A toy robot looks out through a dark pane, behind which six red lamps must shine while the lamp mask itself stays hard to see. The pane fills a window in the head's 1.8 mm wall: 30.6 mm wide at the top, tapering to 26.8 mm near the bottom, about 20 mm tall, with a top edge that dips in the middle, and set in a rounded face about 40 mm wide. Round the window runs a frame about 1 mm wide that stands 0.6 mm proud of the face. A black lamp mask follows that face 3.15 mm under its outer surface, and the mask's screw bosses stand above and below the window on the centre line. Children will press on the pane and pick at its edges, so it must not come out forward; 200,000 a year are needed.

The pane must pass red light and take a thumb's push, so I mould it in dark red polycarbonate in a polished mould. It follows the face's curve 0.2 mm under the surface, and so 0.8 mm under the frame, which keeps its edge from being caught, and its back lies 3 mm under the surface. That makes it 2.8 mm thick and leaves 0.15 mm to the mask, which backs it up when it is pressed. Only along its sides, in a strip 1.5 to 3 mm wide, is the back cut flat: there the pane thins to about 2 mm at the edge, and to under 1 mm at the upper corners, and the mask stands further off. A thumb's 50 N at the very edge, spread over 10 mm, still bends that strip with only about 15 MPa, where polycarbonate bears some 60 MPa.

To keep it from coming out forward, it has a flange behind the head's wall, about 1.1 mm thick. A full rim isn't needed: a strip 18 mm long overlaps the top edge by about 1 to 1.5 mm, and two tabs 2.4 mm wide overlap the bottom edge, one to each side of the lower screw boss. The flange is cemented to the wall, where the joint doesn't show. Round the pane I leave 0.1 to 0.3 mm to the window, least at the sides, so that it drops in from behind.

CAD program (build123d, mm):

```python
"""Visor. X runs across the face, Y up from the ground the robot stands on, Z forward from the seam between the head's front and back halves."""

import math
from bisect import bisect
from functools import cache
from itertools import accumulate
from build123d import *

WALL = 1.8
DRAFT = 1.5
CORE_DRAFT = 0.7
HEAD_ROWS = [(208, 9.5, 25.5, 7), (212, 12.5, 27, 10), (216.6, 15.5, 28.2, 13.5), (222, 18, 29, 17), (228, 19.6, 29.5, 21), (236, 20.2, 29.8, 23.3), (244, 20.2, 28.8, 23.3),
             (250, 18.9, 25.8, 21.5), (255, 16.4, 21, 18), (259, 12.6, 14.8, 13.3), (262, 7.6, 8, 7.6), (263.3, 3.2, 3.2, 3.2)]  # height, half width, front, back
HEAD_SHAPE = [(0, 0.42, 0.5), (0.1, 0.8, 0.5), (0.35, 1, 0.5)]
VISOR = [(-15.2, 244.4, 0.6), (-13.3, 226.8, 1.5), (-6, 224.3, 20), (6, 224.3, 20), (13.3, 226.8, 1.5), (15.2, 244.4, 0.6), (0, 243, 90)]
VISOR_PARTING, VISOR_T, VISOR_FLANGE = 20.8, 3, [(0, 226.5), (3, 226.5), (3, 223), (5.4, 223), (5.4, 226.5), (9, 226.5), (9, 245), (0, 245)]


def slope(degrees):
    return math.tan(math.radians(degrees))


def flipped(outline):
    return [(-x, *rest) for x, *rest in outline[::-1]]


def both_sides(half):
    """A whole outline from its half on the +X side."""
    return half + [corner for corner in flipped(half) if corner[0]]


def left_and_right(shape):
    """A section's shape from its first half."""
    return shape + [(1 - share, *rest) for share, *rest in shape[::-1]]


def contour(outline, z=0, inset=0):
    """The outline as a wire at height z, each side moved in by inset."""
    points = [Vector(x, y, z) for x, y, *_ in outline]
    hand = math.copysign(1, sum(a.cross(b).Z for a, b in zip(points, points[1:] + points[:1])))
    ways = [(b - a).normalized() for a, b in zip(points, points[1:] + points[:1])]
    turns = [math.atan2(ways[k - 1].cross(way).Z, ways[k - 1].dot(way)) for k, way in enumerate(ways)]
    points = [p + (Vector(-way.Y, way.X) + way * math.tan(turn / 2)) * (hand * inset) for p, way, turn in zip(points, ways, turns)]
    sides = [(b - a).length for a, b in zip(points, points[1:] + points[:1])]
    radii = [max(c[2] - inset * hand * math.copysign(1, turn), 0.25) if c[2:] and c[2] else 0 for c, turn in zip(outline, turns)]
    wants = [r * abs(math.tan(turn / 2)) for r, turn in zip(radii, turns)]
    shares = [min(1, 0.94 * side / (want + after + 1e-9)) for side, want, after in zip(sides, wants, wants[1:] + wants[:1])]
    backs = [want * min(shares[k - 1], shares[k]) for k, want in enumerate(wants)]
    edges = []
    for k, (p, way, back) in enumerate(zip(points, ways, backs)):
        after = (k + 1) % len(points)
        if back:
            edges.append(Edge.make_tangent_arc(p - ways[k - 1] * back, ways[k - 1], p + way * back))
        edges.append(Edge.make_line(p + way * back, points[after] - way * backs[after]))
    return Wire(edges)


def pad(outline, *levels, smooth=False):
    """A solid that rises through the levels (height, inset) of one outline."""
    return Solid.make_loft([contour(outline, z, inset) for z, inset in levels], ruled=not smooth)


def prism(outline, z0, z1, draft=DRAFT, true_at=None, grow=0):
    """The outline from z0 to z1, narrowing upward by the draft (widening, if that is negative)."""
    true_at = z0 if true_at is None else true_at
    return pad(outline, *[(z, (z - true_at) * slope(draft) - grow) for z in (z0, z1)])


def blend(rows, count):
    """Rows at even steps on curves that pass through the given ones and never overshoot them."""
    steps = [math.hypot(b[0] - a[0], max(abs(v - u) for u, v in zip(a[1:], b[1:]))) for a, b in zip(rows, rows[1:])]
    rates = [[(v - u) / h for u, v in zip(a, b)] for a, b, h in zip(rows, rows[1:], steps)]
    leans = [rates[0], *([2 * p * q / (p + q) if p * q > 0 else 0 for p, q in zip(a, b)] for a, b in zip(rates, rates[1:])), rates[-1]]
    runs, out = [0, *accumulate(steps)], []
    for i in range(count):
        k = min(bisect(runs, s := i * runs[-1] / (count - 1)) - 1, len(steps) - 1)
        t, h = (s - runs[k]) / steps[k], steps[k]
        out.append([(1 + 2 * t) * (1 - t) ** 2 * a + t * (1 - t) ** 2 * h * p + t * t * (3 - 2 * t) * b + t * t * (t - 1) * h * q
                    for a, b, p, q in zip(rows[k], rows[k + 1], leans[k], leans[k + 1])])
    return out


def sunk(rows, inset):
    """The rows of the surface that lies inset under the given one (over it, if negative)."""
    fine = blend(rows, 61)
    first, last, out = rows[0][0] + inset, rows[-1][0] - inset, []
    for a, row, b in zip(fine[:1] + fine, fine, fine[1:] + fine[-1:]):
        steep = [min(math.hypot(1, (b[i] - a[i]) / (b[0] - a[0])), 3) for i in (1, 2, 3)]
        out.append([row[0], row[1] + inset * steep[0], row[2] - inset * steep[1], row[3] - inset * steep[2]])
    kept = [row for row in out[::3] if first + 0.05 < row[0] < last - 0.05]
    for place in (first, last):
        k = min(max(bisect([row[0] for row in out], place), 1), len(out) - 1)
        share = min(max((place - out[k - 1][0]) / (out[k][0] - out[k - 1][0]), 0), 1)
        kept.append([place, *(u + (v - u) * share for u, v in zip(out[k - 1][1:], out[k][1:]))])
    return sorted(kept)


def limb(rows, shape, inset=0, along="y", below=1.0, count=12):
    """Half of a sculpted body, lofted through its rows along X or Y, with draft on its sides and ends. It reaches a little below the parting."""
    rows, wires = blend(sunk(rows, inset) if inset else rows, count), []
    below += 0.5 * inset + 0.3 * abs(inset)
    for k, (place, u0, u1, high) in enumerate(rows):
        def spot(share, z):
            u = u0 + (u1 - u0) * share + (1 - 2 * share) * z * slope(DRAFT)
            t = place + (1 - 2 * k / (count - 1)) * z * slope(DRAFT)
            return Vector(u, t, z) if along == "y" else Vector(t, u, z)
        corners = [spot(0, -below), *(spot(share, high * rise) for share, rise, _ in shape), spot(1, -below)]
        poles = [corners[0]]
        for before, corner, after, (_, _, soft) in zip(corners, corners[1:], corners[2:], shape):
            poles += [corner] if soft >= 0.5 else [corner + (before - corner) * soft, corner, corner + (after - corner) * soft]
        poles.append(corners[-1])
        knots = [0, 0, *range(len(poles) - 1), len(poles) - 2, len(poles) - 2]
        wires.append(Wire([Edge.make_bspline(poles, knots, 2), Edge.make_line(corners[-1], corners[0])]))
    return Solid.make_loft(wires)


def under_parting(z=0):
    return Solid.make_box(600, 700, 80, Plane((-300, -300, z - 80)))


def face_rows(rows, face):
    """The rows of the front or the back half of the head."""
    return [(place, -half, half, front if face == "front" else back) for place, half, front, back in rows]


def whole(half, radius=0.6):
    return [(x, y, radius) for x, y in both_sides(half) if x]


@cache
def head_skin(face, inset=0):
    return limb(face_rows(HEAD_ROWS, face), left_and_right(HEAD_SHAPE), inset, count=22)


@cache
def visor_form():
    """The pane fills the window; its flange is cemented behind the wall."""
    with BuildPart() as outside:
        add(prism(VISOR, VISOR_PARTING - 0.5, 35, CORE_DRAFT, 24, grow=-0.1) & head_skin("front", 0.2))
        add(prism(whole(VISOR_FLANGE), VISOR_PARTING - 0.7, 35, CORE_DRAFT, 24) & head_skin("front", WALL + 0.06))
    with BuildPart() as inside:
        add(head_skin("front", VISOR_T))
        add(under_parting(VISOR_PARTING))
    return outside.part, inside.part


form = visor_form()
flip = False

outside, inside = form
with BuildPart() as piece:
    add(outside)
    add(inside, mode=Mode.SUBTRACT)
    if flip:
        mirror(about=Plane.XY, mode=Mode.REPLACE)

result = piece.part
```
